Under a spreader's hopper a flat gate turns to open and shut the outlets. Three of these pieces hold it up at its edge: 60,000 a year.

Datum is the centre of a 3.5 mm screw, entering from below, on the hopper's flat underside. A moulded peg, 4 mm in diameter and 3 mm long, stands 8 mm outboard of it. The gate is 3 mm thick with a round edge 8 mm inboard of the screw. It runs under a floor face that lies 5 mm below the datum face, and wants 0.5 to 0.7 mm of free height.

Gate and granules weigh less than 10 N in all, but the gate drags on the piece as it turns and must not swing it round. Dust, salt and wet are constant, and nothing is greased.

The piece is a small hook: a 3 mm plate on the hopper's underside, a step down past the gate's edge, and a ledge beneath the gate. The ledge lies 8.6 mm below the seat, which leaves 3.6 mm for the 3 mm gate. It laps the gate by 5.5 mm, and the step clears the edge by 0.5 mm.

One screw alone would let the drag turn the clip, so a second hole, 4.2 mm, fits over the peg. The screw's hole is 3.8 mm.

I mould it in acetal (POM), which slides dry on the gate and cannot rust. Soaked, it swells by only about 0.3%: the 8.6 mm step grows by 0.03 mm and the free height from 0.6 to 0.63 mm. PA6 also slides dry, but it swells by about 2.5%, or 0.2 mm here, and the free height would reach 0.8 mm, 0.1 mm too much. A bent metal clip would need a closely held step to keep the same free height; a mould repeats it. The clip is 14 mm wide, with 1 degree of draft on its sides, and the parting line steps down from the seat to the ledge, so no slide is needed.

The part in FreeCAD (millimetres):

```python
"""Gate clip, moulded in acetal (POM)."""

import math

import FreeCAD as App
import Part
from FreeCAD import Vector

PLAY = 0.2
FLOOR_Z = 200
SUMP_Z = 195
GATE_R = 68
GATE_T = 3
GATE_PLAY = 0.3
GATE_Z = SUMP_Z - GATE_PLAY - GATE_T
CLIP_R, CLIP_W, CLIP_T, CLIP_HOLE = 76, 14, 3, 3.8
PEG_AT = 8
PEG_D = 4

edge, ledge, tail = GATE_R + 0.5 - CLIP_R, GATE_Z - GATE_PLAY - FLOOR_Z, PEG_AT + PEG_D + 1

# corners (x, z) or (x, z, radius)
corners = [
    (tail, 0),
    (edge + 0.2, 0),
    (edge, ledge),
    (edge - 6, ledge),
    (edge - 5.9, ledge - CLIP_T, 1),
    (edge + 2.7, ledge - CLIP_T, 1.5),
    (edge + 2.9, -CLIP_T, 1),
    (tail - 0.1, -CLIP_T, 1),
]

points = [Vector(c[0], -CLIP_W, c[1]) for c in corners]
profile = Part.Face(Part.makePolygon(points + points[:1]))
clip = profile.extrude(Vector(0, 2 * CLIP_W, 0))
for x, z, radius in (c for c in corners if len(c) == 3):
    corner = Vector(x, 0, z)
    nearest = min(clip.Edges, key=lambda e: e.CenterOfMass.distanceToPoint(corner))
    clip = clip.makeFillet(radius, [nearest])

# sides with 1 degree of draft, narrowing downwards
top = CLIP_W / 2
bottom = top - CLIP_W * math.tan(math.radians(1))
points = [
    Vector(-1.5 * CLIP_W, y, z)
    for y, z in [(-top, 0), (top, 0), (bottom, -CLIP_W), (-bottom, -CLIP_W)]
]
sides = Part.Face(Part.makePolygon(points + points[:1])).extrude(Vector(3 * CLIP_W, 0, 0))
clip = clip.common(sides)

for x, diameter in [(0, CLIP_HOLE), (PEG_AT, PEG_D + PLAY)]:
    clip = clip.cut(Part.makeCylinder(diameter / 2, 2 * CLIP_T, Vector(x, 0, -1.5 * CLIP_T)))

result = clip
Part.show(result)
```
